To keep motor buzz out of a robot's chassis, a servo hangs by its plastic ears on four of these, which makes 800,000 a year. The ear is 2.2 mm thick, with a round seat 4.2 mm across that opens to the ear's end through a 2.4 mm mouth; measured from the seat's centre, the case wall is 3.55 mm away and the next seat 8.0 mm. A metal sleeve of 2.6 mm outside diameter runs through the middle, 4.5 mm high with a 4.8 mm flange that takes 0.25 mm of that height, and a 6.9 mm screw head closes the other end.

The ear must touch nothing but rubber, so I wrap it above, below and round the sleeve. A compression-moulded NBR ring does it, soft enough to squeeze sideways through the 2.4 mm mouth and spring out in the seat.

The groove is 4.2 mm across at its floor, to fill the seat, and 2.0 mm wide on a 2.2 mm ear, so it grips and doesn't rattle before the screws go in. That leaves 0.8 mm of rubber between ear and sleeve and a 1.2 mm lip on each face. The outside is 6.7 mm: the lips overlap the seat by 1.25 mm and still clear the case wall by 0.2 mm. At 4.4 mm high it is slightly taller than the 4.25 mm the sleeve leaves, so the screw nips it lightly. The bore is 2.5 mm, 0.1 under the sleeve, which keeps the sleeve from dropping out while the servo is screwed down. The sleeve goes in only once the ring sits in the ear: at 2.6 mm it can't pass the 2.4 mm mouth, so the two are bagged apart.

The model, in build123d:

```python
"""Grommet."""

from build123d import *

SEAT_D = 4.2
GROMMET_D, GROMMET_H, GROMMET_BORE, GROMMET_GROOVE, GROMMET_R = 6.7, 4.4, 2.5, 2.0, 0.3

with BuildPart() as grommet:
    with BuildSketch(Plane.XZ) as section:
        with Locations((GROMMET_BORE / 2, 0)):
            Rectangle((GROMMET_D - GROMMET_BORE) / 2, GROMMET_H, align=Align.MIN)
        with Locations((SEAT_D / 2, GROMMET_H / 2)):  # groove for the ear
            Rectangle(GROMMET_D, GROMMET_GROOVE, align=(Align.MIN, Align.CENTER), mode=Mode.SUBTRACT)
        fillet(section.vertices().group_by(Axis.X)[-1], GROMMET_R)
    revolve(axis=Axis.Z)

result = grommet.part
```
